- Permanent cover of a gas valve chamber, and visible panel in the controller's side.
- Datum: the joint plane, y outward; x 0 at the middle, z 0 at the chamber's foot.
- Chamber body, PBT-GF30: outline 62.4 wide, 65.9 high, top corners 6.5; rim 4.4 thick, but 3.6 from y −1.1 to the joint, which leaves room for flash. Two spines, 2.5 wide, reach the joint at x ±2.7, z 9.3 to 52.8. Rim and spines are moulded 0.5 higher, and the weld melts this down. Floor ribs end at y −2.
- Two piezo benders, 20 wide, at x ±15.1, z 5.8 to 59.8; outer faces at y −0.1. Their tips may lift 0.5 at z 8.3, and no more. Above z 52.8 their clamps and screw heads reach out to y 2.5.
- A closing spring on each tip: outside 4.5, wire 0.3, working length 3.1. It must stay on the lid during assembly.
- Housing's outer face: y 6. Hood opening: 63 wide.
- Plate below: edge notched back to y 4.4, z −4.2 to 0; the panel hides this.
- Chamber pressure 7 bar; 21 bar must not burst it.
- 20,000 a year.

A weld needs the same plastic on both sides, so the lid is moulded in PBT-GF30 like the body.

Its roof is 3 mm thick, with its inside 3 mm above the joint, which gives the springs their 3.1 mm. Left free over 54 mm it would bulge and peel the weld. The middle therefore dips to the joint plane as a ribbed trough and is welded to both spines, which leaves spans of about 23 mm. Five inner ribs stiffen these, and clear the lifted benders by 0.3 mm.

A tongue, 1 mm wide, runs inside the rim. It locates the lid, closes off the weld's flash, and lands on the body's floor ribs to set the weld's depth. A 1.2 mm skirt covers the plate's notch.

Each spring sits on a tapered peg. Its 3.98 mm root grips the 3.9 mm end coil, and its tip, 2.6 mm from the roof, stops the bender after 0.5 mm.

CAD program (build123d, mm):

```python
"""Valve lid, in the controller's coordinates: the datum's x 0, y 0, z 0 lies at x 13, y 6, z 22.7."""

from build123d import *

LENGTH = 109
WIDTH = 24
SIDE = WIDTH / 2
BASE_TOP, PLATE_TOP, SEAM = 18.5, 22.7, 0.25
DRAFT = 0.5
HOOD_WALL = 1.3
PLAY = 0.3
VALVE_X, VALVE_W, VALVE_TOP, VALVE_R = 13, 62.4, 88.6, 6.5
WAIST_W, WAIST_Z, WAIST_FLOOR, WAIST_RIBS, MARK_PITCH = 10.6, (24.2, 78.9), 8.5, (32.1, 39.8, 47.5), 16.6
WELD_Y = 6
ROOF_Y = 9
VALVE_RIBS = range(40, 73, 8)
VALVE_RIM = 4.4
WELD_LAND = 3.6
TONGUE, TRAP, RIB_TOP = (4.5, 5.5), (4.9, 7.2), 4  # the lid's tongue from its edge; the flash trap and the floor's ribs along y
STAGES_X = (VALVE_X + 15.1, VALVE_X - 15.1)
SEAT_Z = 31
LIFT = 0.5
BENDER_Y = 5
BENDER_T = 0.9
BENDER_TOP = BENDER_Y + BENDER_T
SPRING_D, SPRING_WIRE, SPRING_L = 4.5, 0.3, ROOF_Y - BENDER_TOP
SEATS = [(x, SEAT_Z) for x in STAGES_X]
CUT = Mode.SUBTRACT


def across(axis, at):
    return {"x": Plane.YZ.offset(at), "y": Plane.XZ.offset(-at), "z": Plane.XY.offset(at)}[axis]


def span(middle, size):
    return middle - size / 2, middle + size / 2


def draw(sketch, axis, start, end, mode=Mode.ADD, draft=DRAFT):
    """Extrudes a sketch along an axis; it narrows from start to end."""
    amount = start - end if axis == "y" else end - start
    plane = across(axis, start)
    return extrude(plane * sketch, amount, dir=plane.z_dir, taper=draft, mode=mode)


def block(axis, start, end, u, v, mode=Mode.ADD, r=0, draft=DRAFT):
    """A rectangular pad or pocket between the limits u and v."""
    with BuildSketch() as outline:
        with Locations((sum(u) / 2, sum(v) / 2)):
            Rectangle(abs(u[1] - u[0]), abs(v[1] - v[0]))
        if r:
            fillet(outline.vertices(), r)
    return draw(outline.sketch, axis, start, end, mode, draft)


def arch(x, width, z, top_r, foot_r=0):
    """An upright rectangle with rounded top corners."""
    with BuildSketch() as outline:
        with Locations((x, sum(z) / 2)):
            Rectangle(width, z[1] - z[0])
        fillet(outline.vertices().group_by(Axis.Y)[-1], top_r)
        if foot_r:
            fillet(outline.vertices().group_by(Axis.Y)[0], foot_r)
    return outline.sketch


def turned(profile, mode=Mode.ADD, axis=Axis.Z):
    """Revolves a profile of (radius, place along the axis)."""
    with BuildSketch(Plane.XZ) as section:
        Polygon(*profile, align=None)
    return revolve(axis.location * section.sketch, axis, mode=mode)


def valve_outline(inset=0, foot=None):
    return arch(VALVE_X, VALVE_W - 2 * inset, (foot or PLATE_TOP + inset, VALVE_TOP - inset), VALVE_R - inset)


with BuildPart() as lid:
    draw(valve_outline(foot=BASE_TOP + PLAY), "y", WELD_Y, SIDE)
    block("y", WELD_Y, SIDE - HOOD_WALL + 0.1, span(VALVE_X, LENGTH), (0, PLATE_TOP + PLAY), CUT)
    draw(valve_outline(TONGUE[1]), "y", WELD_Y, ROOF_Y, CUT)
    fillet(lid.edges().filter_by_position(Axis.Y, *span(ROOF_Y, 0.01)), 0.8)
    for z in VALVE_RIBS:  # they keep the roof from bulging and peeling the weld
        block("y", ROOF_Y, BENDER_TOP + LIFT + PLAY, span(VALVE_X, VALVE_W - VALVE_RIM), span(z, 1.8))
    # The ribbed waist, which is welded to the body's spines
    draw(arch(VALVE_X, WAIST_W + 1.6, (WAIST_Z[0] - 1, WAIST_Z[1] + 1.2), WAIST_W / 2 + 0.7), "y", ROOF_Y, WELD_Y, draft=32)
    draw(arch(VALVE_X, WAIST_W, WAIST_Z, WAIST_W / 2 - 0.1, 3.2), "y", SIDE, WAIST_FLOOR, CUT, 32)
    for z in WAIST_RIBS:
        block("y", WAIST_FLOOR, SIDE, span(VALVE_X, WAIST_W + 0.4), span(z, 1.4))
    for x in span(VALVE_X, 2 * MARK_PITCH):  # shallow arches
        foot, top = PLATE_TOP + 0.5, WAIST_Z[1] - 0.4
        draw(arch(x, WAIST_W, (foot, top), 5.2) - arch(x, 5.8, (0, top - 2.4), 2.8), "y", SIDE, SIDE - 0.2, CUT, 0)
    block("y", SIDE, SIDE - SEAM, span(VALVE_X, LENGTH), span(PLATE_TOP, 0.4), CUT, draft=0)
    # The tongue locates the lid and shuts the flash trap; the pegs grip the springs' end coils and stop the lift
    draw(valve_outline(WELD_LAND) - valve_outline(TONGUE[0]), "y", WELD_Y, TRAP[1], CUT, 0)
    draw(valve_outline(TONGUE[0]) - valve_outline(TONGUE[1]), "y", WELD_Y, RIB_TOP, draft=0)
    grip, stop = SPRING_D / 2 - SPRING_WIRE + 0.04, SPRING_L - LIFT
    for x, z in SEATS:
        turned([(0, 0), (grip, 0), (grip, 0.6), (1.2, stop), (0, stop)], axis=Axis((x, ROOF_Y, z), (0, -1, 0)))

result = lid.part
```
